A drone's flight electronics sit in a case that must lift out of the body after two screws. This part carries the case. The datum is the front face of the front frame, on the centreline.

- The case weighs 0.28 kg and stands on four soft buffers with M3 holes, at 39 and 109 mm aft, 51 mm each side.
- The front frame is 4 mm thick. It has two slots, 15.6 mm wide and 4.6 mm high, centred 49.5 mm each side.
- At the rear a fixed rail begins 117 mm aft, with its top 0.3 mm above the slots' lower edges. It has M3 nuts at 122.5 mm aft, 48 mm each side.
- Power leads rise between the slots, up to 38 mm each side of the centre, and stay in place when the part is removed.
- Landing shocks reach 5 g; the air may be damp.
- Needed: 60 a year.

Two slots in front and two screws behind suggest a flat plate that plugs in and is screwed down at one end. It is laser-cut from 4 mm birch plywood and varnished against damp. Plywood is light, and no folding or machining is needed.

The leads stay put, so the plate is a U, open at the front. Its opening is 84 mm wide and clears them by 4 mm a side. Two 15 mm arms enter the slots with 0.3 mm of play all round, which lets them slide out by hand. A 24 mm crossbar joins them and lies 11 mm deep on the rail.

At 5 g the case presses with 14 N, or 7 N per arm. Over the 113 mm between frame and rail that gives about 3 MPa in the arm, across the front buffer's hole. The buffer and rail holes are 3.4 mm for M3 screws. The opening's inner corners have a 10 mm radius, so that no crack starts there.

The part in build123d (millimetres):

```python
"""Avionics tray. Open at the front, so that it lifts out past the power leads.
y runs aft; the datum, the front frame's front face, is at y = 131."""

from build123d import *

PLY = 4
MAIN_FRAME_Y = 131
TRAY_W = 114
TRAY_ARM = 15
TRAY_END = 259
RAIL_SCREW = (48, 253.5)
CASE_Y = 205
CASE_HOLES = (102, 70)
CUT = Mode.SUBTRACT


def flat(sketch, thickness):
    """A piece cut from sheet, about its middle plane."""
    with BuildPart() as piece:
        extrude(sketch, amount=thickness / 2, both=True)
    return piece.part


def grid(size):
    return [(i * size[0] / 2, j * size[1] / 2) for j in (-1, 1) for i in (1, -1)]


def lighten(spots):
    with BuildSketch() as sketch:
        for y, z, d in spots:
            with Locations((y, z)):
                Circle(d / 2)
    return sketch.sketch


def windows(rows):
    """Rectangles about x = 0 or in pairs: x, y from, y to, width, corner radius."""
    with BuildSketch() as sketch:
        for x, low, high, width, corner in rows:
            with Locations(*[(side * x, (low + high) / 2) for side in ((1, -1) if x else (1,))]):
                RectangleRounded(width, high - low, corner) if corner else Rectangle(width, high - low)
    return sketch.sketch


RAIL_SPOTS = [(side * RAIL_SCREW[0], RAIL_SCREW[1]) for side in (1, -1)]

with BuildSketch() as sketch:
    add(windows([(0, MAIN_FRAME_Y, TRAY_END, TRAY_W, 2)]))
    add(windows([(0, MAIN_FRAME_Y - 20, CASE_Y + 30, TRAY_W - 2 * TRAY_ARM, 10)]), mode=CUT)
    add(lighten([*((x, CASE_Y + y, 3.4) for x, y in grid(CASE_HOLES)), *((x, y, 3.4) for x, y in RAIL_SPOTS)]), mode=CUT)

result = flat(sketch.sketch, PLY)
```
